- Joins a shaft end to a floating slider, which drives a motor's position encoder. One hub sits on each of the two shafts.
- Shaft end: 8.96 across, 6 long, with a flat 3.7 from its centre. It starts at a step, the datum.
- On the encoder side the step is a ball bearing whose inner ring is 12.9 across; its outer ring and seal must not be touched.
- Slider: a ring 28 outside and 21.7 inside, its face 3.0 from the datum. A slot right across that face is 3.4 deep and 5.95 wide, with one springy flank that gives way by 0.05.
- The slider must be able to move about 0.5 along the slot.
- A bearing with a 30 bore has to pass over the hub.
- 2,500 rpm, light torque, no backlash, blind assembly.
- 24,000 a year.

A flat in the bore and two arms are costly to mill but come straight out of a powder press, so the hub is sintered steel.

Two arms, 6 wide and 28 over the tips, fill the slot and push its springy flank back by 0.05. They pass through the 30 bearing bore. Only their flanks are ground, from 9 out to the tips, since only these meet the slider. The arms have 0.8 lead-ins, so they find the slot unseen.

The hub is 6 long. The arms enter the slot by 3.0 and stop 0.4 above its floor. A boss 12.5 across and 1.5 high stands on the bearing's inner ring alone.

The body is 21 round, cut to 16 along the arms, which lets the slider move sideways. The bore is 9 with its flat at 3.74, 0.04 clear of the shaft's, and the flat carries the torque. Left dry, that gap would let the hub rock by about 0.9° each way, so each hub is glued to its shaft with retaining compound, which fills the gap and keeps the hub against the step.

CAD program (CadQuery, mm):

```python
"""Coupling hub."""

import cadquery as cq

STUB_D = 9
STUB_FLAT = 3.7
STUB_PLAY = 0.04
HUB_D, HUB_FLATS, HUB_T, HUB_BOSS_D, HUB_BOSS_H = 21, 16, 4.5, 12.5, 1.5
ARM_SPAN, ARM_W, ARM_ROOT, COUPLING_LEAD = 28, 6, HUB_FLATS / 2 + 1, 0.8  # the rear bearing passes over the arms
HUB_L = HUB_BOSS_H + HUB_T
FLANK_STOCK = 0.15


def hub_blank():
    """The hub as pressed, without its bore; each lead-in ends in a land that is ground away."""
    flank, foot = ARM_W / 2, HUB_L - COUPLING_LEAD
    lead_in = [(flank - COUPLING_LEAD, HUB_L), (flank, foot), (ARM_W, foot), (ARM_W, HUB_L)]
    base = cq.Workplane("XY", origin=(0, 0, HUB_BOSS_H))
    arms = (
        base.circle(HUB_D / 2).extrude(HUB_T)
        .intersect(base.rect(HUB_FLATS, ARM_SPAN).extrude(HUB_T))
        .union(base.rect(ARM_SPAN, ARM_W + 2 * FLANK_STOCK).extrude(HUB_T))
        .edges("|Z").fillet(0.8)
    )
    hub = cq.Workplane("XY").circle(HUB_BOSS_D / 2).extrude(HUB_BOSS_H).union(arms)
    for end, side in ((1, 1), (-1, 1), (-1, -1), (1, -1)):
        hub = hub.cut(
            cq.Workplane("YZ", origin=(end * ARM_ROOT, 0, 0))
            .polyline([(side * y, z) for y, z in lead_in]).close()
            .extrude(end * ARM_SPAN / 2)
        )
    return hub


flanks = (
    cq.Workplane("XY")
    .rarray(2 * ARM_ROOT + ARM_W, 2 * ARM_W, 2, 2)
    .rect(ARM_W, ARM_W)
    .extrude(HUB_L)
)
bore = (
    cq.Workplane("XY").circle(STUB_D / 2).extrude(HUB_L)
    .cut(
        cq.Workplane("XY")
        .center(0, STUB_FLAT + STUB_PLAY + STUB_D / 2)
        .rect(STUB_D, STUB_D)
        .extrude(HUB_L)
    )
)

result = hub_blank().cut(flanks).cut(bore)
```
